Needed: the cross member of a micro quadcopter's roll cage, two a year. It stands astride a frame plate 35 mm wide and 4.4 mm thick. Heights count from the plate's top face, y from its centre line. Two lengthwise rods of 2.4 mm rest on it at y = ±7, with their undersides 27 mm high. It must span an electronics housing 23 mm wide and 17.6 mm high. Propellers of 76 mm turn about axes 26 mm to one side of its plane, at y = ±50, with blades between 14 and 20 mm high. The plate's edges have notches of 1.7 mm radius centred at y = ±18.2, and tie slots at y = ±13.8. A battery hangs 7 mm under the plate. The hoop must take 10 N from above, anywhere on its span, without a lasting bend.

The hoop holds the rods up and ties them to the plate, so I bend it from one length of 2.4 mm 6061-T4 and polish it.

The legs stand 39 mm apart, just outside the plate. With 10 N at the middle the bending moment is 10 x 39/4 = 98 N mm, or 72 MPa, against a yield of at least 110 MPa.

Straight legs would pass the blade tips with only 0.9 mm to spare. From 8 mm up they lean in to shoulders at y = ±14, which leaves 2.3 mm at blade height.

The feet turn in under the plate to y = ±11.5, so a pull upward bears on the plate. A closed hoop could not be put on. It is therefore bent with straight legs, set in the notches, and its feet are closed afterwards. The notches make room for the 3 mm bends.

CAD program (CadQuery, mm):

```python
"""Hoop. It is drawn across x, which is y on the craft; z counts from the plate's top face."""

import cadquery as cq

SKIN, CORE = 0.7, 3
PLATE = 2 * SKIN + CORE
ROD, BEND_R, ROD_CHAMFER = 2.4, 3, 0.3
HOOK_H = -PLATE - ROD / 2
RAIL_H = 28.2
HOOP_LEG_Y = 19.5
HOOP_TIP_Y = 11.5
HOOP_KNEE_H = 8
HOOP_SHOULDER_Y = 14
HOOP_H = RAIL_H - ROD
HOOP_SIDE = [(HOOP_SHOULDER_Y, HOOP_H), (HOOP_LEG_Y, HOOP_KNEE_H), (HOOP_LEG_Y, HOOK_H), (HOOP_TIP_Y, HOOK_H)]
HOOP_PATH = [(-y, h) for y, h in reversed(HOOP_SIDE)] + HOOP_SIDE

path = cq.Wire.makePolygon([cq.Vector(y, 0, h) for y, h in HOOP_PATH]).fillet(BEND_R)

rod = (
    cq.Workplane("YZ", origin=(-HOOP_TIP_Y, 0, HOOK_H))
    .circle(ROD / 2)
    .sweep(path)
    .faces("%PLANE")
    .edges()
    .chamfer(ROD_CHAMFER)
)

result = rod
```
